A robot's tool flange and the user's pneumatic tool changer have different bolt patterns, and the changer's air lines must get in between them. The part in between is to be designed. Datum: the robot flange's face, z = 0, with its dowel at 0°; mm.

- Robot side, ISO 9409-1-80-6-M8: recess 50 × 6, six M8 on an 80 circle from 30°, threads 16 deep, one 8 mm dowel on the 80 circle.
- Changer side, ISO 9409-1-50-7-M6: spigot 31.5 × 6, seven M6 on a 50 circle at 45° steps, one 6 mm dowel at 0°. The changer is 106 across.
- Air lines arrive through a swivel elbow at 0°: thread M20 × 1.5, collar 26 across; they end in the changer's middle.
- Load: 450 N, centred 120 ahead of the datum; turning moment up to 200 N m.
- Keep it short and light: it counts as payload.
- 400 a year.

The part is a spool, turned from aluminium 6061, which weighs a third of steel and holds M6 threads well. Its flanges are 14 mm thick, 102 mm across at the robot and 110 mm at the changer. A 5 mm spigot centres it in the recess.

The elbow sets the length. Its 26 mm collar needs room between the flanges, so the waist is 30 mm long and the whole 58 mm. The M20 thread opens into a 31.5 mm bore, which guides the air lines to the changer and also takes its spigot.

The M8 screws must go in from the changer's end. Their 15 mm counterbores run down to z 12 and cut flutes into the 84 mm waist. The side port at 0° lies midway between two of them, with 2.5 mm of metal on either side.

With about 16 kN in each M8, friction holds 6 × 16,000 × 0.12 × 0.04 = 460 N m, over twice the turning moment. The changer's joint is the weaker one. With about 9 kN in each M6, friction holds 7 × 9,000 × 0.12 × 0.025 = 189 N m, 11 short of the turning moment. The 6 mm dowel takes the rest: 11 / 0.025 = 440 N, or 16 MPa in shear, which it bears easily. It must therefore never be left out. Both dowels also set the angle.

CAD program (build123d, mm):

```python
"""Tool adapter. Z points toward the changer; the robot flange's face, z = 0 in the brief, lies here at z = 140."""

import math
from dataclasses import dataclass
from build123d import *

FLANGE_REACH = 140
PLAY = 0.03


def polar(r, angle, about=(0, 0)):
    return about[0] + r * math.cos(math.radians(angle)), about[1] + r * math.sin(math.radians(angle))


def ring_of(d, count, start=0, about=(0, 0)):
    return [polar(d / 2, start + 360 * k / count, about) for k in range(count)]


def heading(a, b):
    return math.degrees(math.atan2(b[1] - a[1], b[0] - a[0]))


KEYS = {"10x8x25": (10, 8, 25, 5), "8x7x20": (8, 7, 20, 4), "8x7x40": (8, 7, 40, 4), "22x14x22": (22, 14, 22, 9), "6x6x16": (6, 6, 16, 3.5), "6x6x20": (6, 6, 20, 3.5), "5x5x16": (5, 5, 16, 3)}
METRIC = {3: (0.5, 3.4, 6.5, 5.5), 4: (0.7, 4.5, 8, 7), 5: (0.8, 5.5, 10, 8.5), 6: (1, 6.6, 11, 10), 8: (1.25, 9, 15, 13),
          10: (1.5, 11, 18, 16), 12: (1.75, 13.5, 20, 18), 16: (2, 17.5, 26, 24), 20: (2.5, 22, 33, 30)}
FLANGE_D, FLANGE_BOLTS, FLANGE_DOWEL, FLANGE_RECESS = 100, ring_of(80, 6, 30), (40, 0), 50  # ISO 9409-1-80-6-M8
COUPLING_SPIGOT, (COUPLING_DOWEL, *COUPLING_SCREWS) = 31.5, ring_of(50, 8)  # ISO 9409-1-50-7-M6
ADAPTER_LENGTH, ADAPTER_WAIST, HOSE_THREAD = 58, 84, 20  # the screws' counterbores flute the waist


def point(axis, u, v, w):
    return Vector({"X": (w, u, v), "Y": (u, w, v), "Z": (u, v, w)}[axis])


def station(axis, at, level, way=1):
    """A place on a line along the axis, its Z pointing that way."""
    return Location(Plane(point(axis, *at, level), x_dir=point(axis, 1, 0, 0), z_dir=point(axis, 0, 0, math.copysign(1, way))))


def corners(points):
    """The outline through these corners (u, v, radius)."""
    if sum(a[0] * b[1] - a[1] * b[0] for a, b in zip(points, points[1:] + points[:1])) < 0:
        points = points[::-1]
    outline = []
    for before, (u, v, r), after in zip(points[-1:] + points[:-1], points, points[1:] + points[:1]):
        turn = (heading((u, v), after) - heading(before, (u, v)) + 180) % 360 - 180
        centre = polar(r / math.cos(math.radians(turn / 2)), heading(before, (u, v)) + turn / 2 + math.copysign(90, turn), (u, v))
        outline.append((*centre, math.copysign(r, turn)))
    return outline


def box_of(u0, u1, v0, v1, r=0):
    return corners([(u0, v0, r), (u1, v0, r), (u1, v1, r), (u0, v1, r)])


def arcs_of(outline):
    """For each circle: centre, radius, and the direction and sweep of the string's normal on it."""
    if len(outline) == 1:
        return [(outline[0][:2], outline[0][2], 0, 360)]
    normals = [heading(a, b) - 90 + math.degrees(math.asin((a[2] - b[2]) / math.dist(a[:2], b[:2]))) for a, b in zip(outline, outline[1:] + outline[:1])]
    return [(c[:2], c[2], a, (b - a) % 360 if c[2] >= 0 else -((a - b) % 360)) for c, a, b in zip(outline, normals[-1:] + normals[:-1], normals)]


def sketch_of(outline, flip=1):
    """The outline as a face in XY; flip = -1 mirrors v."""
    if len(outline) == 1:
        u, v, r = outline[0]
        return Face(Wire([Edge.make_circle(r, Plane((u, flip * v, 0)))]))
    bends = [[Vector(u, flip * v) for u, v in (polar(r, a + k * sweep / 2, c) for k in range(3))] for c, r, a, sweep in arcs_of(outline)]
    edges = []
    for bend, following in zip(bends, bends[1:] + bends[:1]):
        if (bend[0] - bend[2]).length > 1e-4:
            edges.append(Edge.make_three_point_arc(*bend))
        if (bend[2] - following[0]).length > 1e-4:
            edges.append(Edge.make_line(bend[2], following[0]))
    face = Face(Wire(edges))
    return face if face.normal_at().Z > 0 else Face(Wire([e.reversed() for e in edges[::-1]]))


def prism(axis, outline, start, end, draft=0, edge=0):
    """The outline drawn out from start to end, narrowing by the draft, with its far edge rounded."""
    place, height = station(axis, (0, 0), start, end - start), abs(end - start)
    face = sketch_of(outline, round(Plane(place).y_dir.dot(point(axis, 0, 1, 0))))
    solid = Solid.extrude_taper(face, Vector(0, 0, height), draft) if draft else Solid.extrude(face, Vector(0, 0, height))
    if edge:
        solid = solid.fillet(edge, solid.faces().sort_by(Axis.Z)[-1].edges())
    return solid.moved(place)


def pad(axis, outline, start, end, draft=0, edge=0, mode=Mode.ADD):
    add(prism(axis, outline, start, end, draft, edge), mode=mode)


def hollow(axis, outline, start, end, draft=0, edge=0):
    pad(axis, outline, start, end, draft, edge, Mode.SUBTRACT)


def steps(start, *lands):
    """A stepped line (r, z) from z = start; each land is (diameter, the z at which it ends)."""
    ends = [start, *(z for _, z in lands)]
    return [(d / 2, z) for (d, z1), z0 in zip(lands, ends) for z in (z0, z1)]


def lathe(outside, inside=None, lead=0.5):
    """The half section between two lines (r, z) that run the same way, with a lead-in chamfer on each square outer corner."""
    line = [*outside, *(inside or [(0, outside[0][1]), (0, outside[-1][1])])[::-1]]
    line = [p for p, q in zip(line, line[1:] + line[:1]) if math.dist(p, q) > 1e-6]
    section = []
    for before, here, after in zip(line[-1:] + line[:-1], line, line[1:] + line[:1]):
        square = abs((heading(here, after) - heading(before, here)) % 360 - 90) < 1
        if lead and square and here[0] > 0 and min(math.dist(here, before), math.dist(here, after)) > 2.2 * lead:
            section += [polar(lead, heading(here, before), here), polar(lead, heading(here, after), here)]
        else:
            section.append(here)
    return section


def revolved(section):
    return Solid.revolve(Face(Wire.make_polygon([(max(r, 0), 0, z) for r, z in section])), 360, Axis.Z)


def spin(section, place=Location(), mode=Mode.ADD):
    add(revolved(section).moved(place), mode=mode)


@dataclass
class Drilled:
    """A hole from top to bottom along the axis. kind: "through", "blind", "tap" (blind), "tap through", "ream" (blind) or "ream through".
    head: (diameter, level of its floor) of a counterbore; sink: diameter of a 90 degree countersink."""
    axis: str
    at: tuple
    top: float
    bottom: float
    d: float
    kind: str = "through"
    head: tuple = None
    sink: float = 0
    fine: float = None

    @property
    def pitch(self):
        return self.fine or METRIC[self.d][0]

    @property
    def way(self):
        return math.copysign(1, self.top - self.bottom)

    @property
    def drill_d(self):
        if "tap" in self.kind:
            return round(self.d - self.pitch + 0.01, 1)
        return self.d - (0.2 if self.d < 13 else 0.5) if "ream" in self.kind else self.d

    @property
    def drill_depth(self):
        """How deep the drill's full diameter goes."""
        return abs(self.top - self.bottom) + (3 * self.pitch if self.kind == "tap" else 1.5 if self.kind == "ream" else 0)

    @property
    def seat(self):
        """Where a screw's head bears."""
        return station(self.axis, self.at, self.head[1] if self.head else self.top, self.way)

    @property
    def far_seat(self):
        """The same, for a screw that goes in from the other end."""
        return station(self.axis, self.at, self.bottom, -self.way)

    def solid(self):
        r, depth = self.d / 2, abs(self.top - self.bottom)
        if self.head:
            line = [(self.head[0] / 2, 0), *((x, -abs(self.top - self.head[1])) for x in (self.head[0] / 2, r))]
        else:
            line = [(self.sink / 2, 0), (r, r - self.sink / 2)] if self.sink else [(r, 0)]
        line.append((r, -depth))
        if self.kind in ("tap", "ream"):
            line += [(self.drill_d / 2, -depth), (self.drill_d / 2, -self.drill_depth)]
        tip = 0 if "through" in self.kind else 0.3 * self.drill_d
        return revolved([(0, 0), *line, (0, -self.drill_depth - tip)]).moved(station(self.axis, self.at, self.top, self.way))


@dataclass
class Milled:
    """All that lies inside the outline and outside the island, from top to bottom; without an outline, the whole face.
    fit: a seat or spigot that gets a finish pass; mouth: the level of a bore's lead-in chamfer; groove_in: the bore in whose wall it is a groove."""
    axis: str
    top: float
    bottom: float
    outline: list = None
    island: list = None
    fit: bool = False
    mouth: float = None
    groove_in: float = None

    @property
    def way(self):
        return math.copysign(1, self.top - self.bottom)

    def solid(self):
        if self.mouth is not None:
            (u, v, r), lip, depth = self.outline[0], abs(self.top - self.mouth), abs(self.top - self.bottom)
            line = [(0, 0), (r + LEAD_IN, 0), *[(r + LEAD_IN, -lip)] * bool(lip), (r, -lip - LEAD_IN), (r, -depth), (0, -depth)]
            return revolved(line).moved(station(self.axis, (u, v), self.top, self.way))
        room = prism(self.axis, self.outline or box_of(-1500, 1500, -1500, 1500), self.top, self.bottom)
        return room.cut(prism(self.axis, self.island, self.top + self.way, self.bottom - self.way)) if self.island else room


LEAD_IN = 0.5


def tapped(axis, places, size, top, bottom, kind="tap"):
    return [Drilled(axis, at[:2], top, bottom, size, kind) for at in places]


def ports(axis, places, top, bottom, size=12):
    """A thread of pitch 1.5 through a wall, for a plug, a gland or a hose fitting."""
    return [Drilled(axis, at, top, bottom, size, "tap through", fine=1.5) for at in places]


def clear(axis, places, size, top, bottom, head=None):
    """Clearance holes for screws of this size; head: the level to which they are counterbored."""
    return [Drilled(axis, at[:2], top, bottom, METRIC[size][1], head=None if head is None else (METRIC[size][2], head)) for at in places]


def reamed(axis, places, d, top, bottom, kind="ream"):
    return [Drilled(axis, at, top, bottom, d, kind) for at in places]


def keyway_top(key, bore):
    return bore / 2 + KEYS[key][1] - KEYS[key][3] + 0.3


def broach(key, bore, z0, z1):
    hollow("Z", box_of(0, keyway_top(key, bore), -KEYS[key][0] / 2, KEYS[key][0] / 2), z0, z1)


def machine(cuts):
    for cut in cuts:
        if isinstance(cut, Milled):
            add(cut.solid(), mode=Mode.SUBTRACT)
    if holes := [cut.solid() for cut in cuts if isinstance(cut, Drilled)]:
        add(holes, mode=Mode.SUBTRACT)


def involute(angle):
    return math.tan(angle) - angle


def half_gap(r, module, count, pressure, thinner):
    """Half the angle, in radians, between two teeth at radius r; thinner comes off each tooth at the pitch circle."""
    base = module * count / 2 * math.cos(pressure)
    return math.pi / 2 / count + thinner / (module * count) - involute(pressure) + involute(math.acos(min(1, base / r)))


def hob(teeth):
    """Cuts the gaps between the teeth."""
    pressure, tip = math.radians(teeth.pressure), teeth.tip_d / 2
    root, thinner = tip - 2.25 * teeth.module, teeth.backlash - 2 * teeth.shift * teeth.module * math.tan(pressure)
    low = max(root, teeth.pitch_d / 2 * math.cos(pressure))
    count = 4 if teeth.count < 40 else 2
    radii = [low + (tip + 0.1 - low) * k / count for k in range(count + 1)]
    corner = teeth.module * (math.pi / 4 - 1.25 * math.tan(pressure)) + teeth.backlash / 2

    def half_angle(r):
        """Below the involute, the hob's corner leaves a fillet."""
        flank = half_gap(r, teeth.module, teeth.count, pressure, thinner)
        return flank if r >= low else min(flank, math.acos(root / r) + 2 * (corner - math.sqrt(r**2 - root**2)) / teeth.pitch_d)

    edges, feet, tops = [], [], []
    for side in (1, -1):
        at = lambda r: Vector(*polar(r, 180 / teeth.count + side * math.degrees(half_angle(r))), teeth.z0)
        edges += [Edge.make_three_point_arc(*map(at, radii[k:k + 3])) for k in range(0, count, 2)]
        if low - root > 0.05:
            edges.append(Edge.make_three_point_arc(at(root), at((root + low) / 2), at(low)))
        feet.append(at(root if low - root > 0.05 else low))
        tops.append(at(radii[-1]))
    beyond = Vector(*polar(tip + teeth.module, 180 / teeth.count), teeth.z0)
    gap = Face(Wire([*edges, Edge.make_line(*feet), *(Edge.make_line(top, beyond) for top in tops)]))
    with PolarLocations(0, teeth.count):
        add(Solid.extrude(gap, Vector(0, 0, teeth.z1 - teeth.z0)), mode=Mode.SUBTRACT)


ADAPTER_END = FLANGE_REACH + ADAPTER_LENGTH
ADAPTER_SECTION = lathe(steps(FLANGE_REACH - 5, (FLANGE_RECESS - PLAY, FLANGE_REACH), (FLANGE_D + 2, FLANGE_REACH + 14), (ADAPTER_WAIST, ADAPTER_END - 14), (FLANGE_D + 10, ADAPTER_END)),
                        steps(FLANGE_REACH - 5, (COUPLING_SPIGOT, ADAPTER_END)), 1)
ADAPTER_HOLES = clear("Z", FLANGE_BOLTS, 8, ADAPTER_END, FLANGE_REACH, head=FLANGE_REACH + 12)
HOSE_PORT = FLANGE_REACH + ADAPTER_LENGTH / 2
ADAPTER_CUTS = [*ADAPTER_HOLES, *tapped("Z", COUPLING_SCREWS, 6, ADAPTER_END, ADAPTER_END - 15), *ports("X", [(0, HOSE_PORT)], ADAPTER_WAIST / 2, 12, HOSE_THREAD),
                *reamed("Z", [FLANGE_DOWEL], 8, FLANGE_REACH, FLANGE_REACH + 9), *reamed("Z", [COUPLING_DOWEL], 6, ADAPTER_END, ADAPTER_END - 9)]
section = ADAPTER_SECTION
cuts = ADAPTER_CUTS
teeth = None
hub = None

with BuildPart() as piece:
    spin(section)
    machine(cuts)
    if hub:
        broach(*hub, min(z for _, z in section), max(z for _, z in section))
    if teeth:
        hob(teeth)

result = piece.part
```
